- End terminal of a toy's battery of six AA cells. One serves the plus end and one the minus end, so 100,000 a year.
- Slot: open from below, 13.3 wide and 0.6 deep against the wall, ending at the bay's roof. The door closes 14.8 below that roof.
- Cell: its axis is 7.4 below the roof.
- Plus end: shoulders 6.0 apart reach 1.85 from the wall. The cell's pip must touch; the flat end of a reversed cell must not.
- Minus end: carries a coil spring, 5.2 outside, of 0.6 wire, to be soldered on and centred.
- Lead: soldered above the roof, which is 1.6 thick with an opening of 3.8 x 1.0.
- 1.9 A at most; up to 8 N from the cell. It must survive cells being pulled out.

One shape can do both ends if the feature that touches the pip also centres the spring. That is an embossed dome, 0.9 high and 3.9 across at its foot. It fits inside the spring's 4.0, and its top is 1.2 from the wall. The shoulders end at 1.85, so a flat cell end stays 0.65 off while a pip reaches in. The plate has 0.3 of play in the slot's depth at the roof. At the dome's height the plastic's draft of 0.7° adds 0.1 to that and takes 0.1 off the shoulders' reach; if the plate stands forward by all its play, 0.15 is left, and the flat end still doesn't touch.

The plate is 0.3 steel strip, nickelled so that it conducts at the touch and takes solder. Stamping and embossing in one die suits the number; a 1.6 hole guides the strip.

At 12.9 x 14.3 it drops into the slot. A barb on each edge, 0.36 before its tip is rounded, adds 0.34 and bites the plastic. Its long flank leads on the way up, and the short one resists when a cell drags it down.

A tag 3.0 wide and 6.0 long passes through the roof and stands 4.4 above it, with a 1.2 hole for the lead.

The part in build123d (millimetres):

```python
"""Single contact. Its back, against the wall, lies in z = 0; y points up from its lower edge, and the bay's roof is at y = 14.3."""

import math
from build123d import *

Z = Vector(0, 0, 1)
BELLY = 16.0
CELL_PITCH = 15.0
BAY_ROOF = 32.8
DOOR = 2.0
CELL_Z = (BELLY + DOOR + BAY_ROOF) / 2
CONTACT_T, CONTACT_H, CONTACT_EDGE, CONTACT_R = 0.3, 14.3, 1.05, 0.15
CONTACT_Z = BAY_ROOF - CONTACT_H
BARB, BARB_AT = 0.36, 12.0  # on each edge of a contact; they bite into the sides of the slot
DOME_D = 2.1
DOME_H = 0.9
CONTACT_PILOT, TAG_W, TAG_H, TAG_HOLE = 1.6, 3.0, 6.0, 1.2


def tan(degrees):
    return math.tan(math.radians(degrees))


def peg(at, way, d, length, draft=0.0):
    """A round boss or hole of diameter d at its root, narrowing by the draft."""
    seat = Plane(origin=at, z_dir=way)
    return Solid.make_cone(d / 2, d / 2 - length * tan(draft), length, seat) if draft else Solid.make_cylinder(d / 2, length, seat)


def drawn(face, way, draft=0.0):
    """A face extruded along a vector, narrowing by the draft."""
    if not draft:
        return Solid.extrude(face, way)
    on = Plane(origin=face.center(), z_dir=way)
    flat = on.to_local_coords(face)
    prism = Solid.extrude_taper(flat if flat.normal_at().Z > 0 else -flat, Z * way.length, draft)
    return on.from_local_coords(prism if prism.center().Z > 0 else prism.mirror(Plane.XY))


def outline(points, on=Plane.XY, r=0.0):
    """A polygon on a plane, with corners of radius r."""
    with BuildSketch() as sketch:
        Polygon(*points, align=None)
        if r:
            fillet(sketch.vertices(), r)
    return on * sketch.face()


def contact_flat(cells):
    """Outline, domes' places, and holes (x, y, d) of a contact for one cell or two."""
    half, domes = cells * CELL_PITCH / 2 - CONTACT_EDGE, [((k - (cells - 1) / 2) * CELL_PITCH, CELL_Z - CONTACT_Z) for k in range(cells)]
    tag = [(TAG_W / 2, CONTACT_H), (TAG_W / 2, CONTACT_H + TAG_H), (-TAG_W / 2, CONTACT_H + TAG_H), (-TAG_W / 2, CONTACT_H)] if cells == 1 else []
    holes = [(0, CONTACT_H - 2.4, CONTACT_PILOT)] + [(0, CONTACT_H + TAG_H - 1.6, TAG_HOLE)] * (cells == 1)
    edge = [(half, 0), (half, BARB_AT - 0.4), (half + BARB, BARB_AT), (half, BARB_AT + 1.4), (half, CONTACT_H)]
    return [*edge, *tag, *((-x, y) for x, y in edge[::-1])], domes, holes


cells = 1

points, domes, holes = contact_flat(cells)
with BuildPart() as plate:
    add(drawn(outline(points, r=CONTACT_R), Z * CONTACT_T))
    add([peg((x, y, CONTACT_T), Z, DOME_D + 2 * DOME_H, DOME_H, 45) for x, y in domes])
    add([peg((x, y, 0), Z, DOME_D + 2 * DOME_H, DOME_H, 45) for x, y in domes] + [peg((x, y, 0), Z, d, 1) for x, y, d in holes], mode=Mode.SUBTRACT)

result = plate.part
```
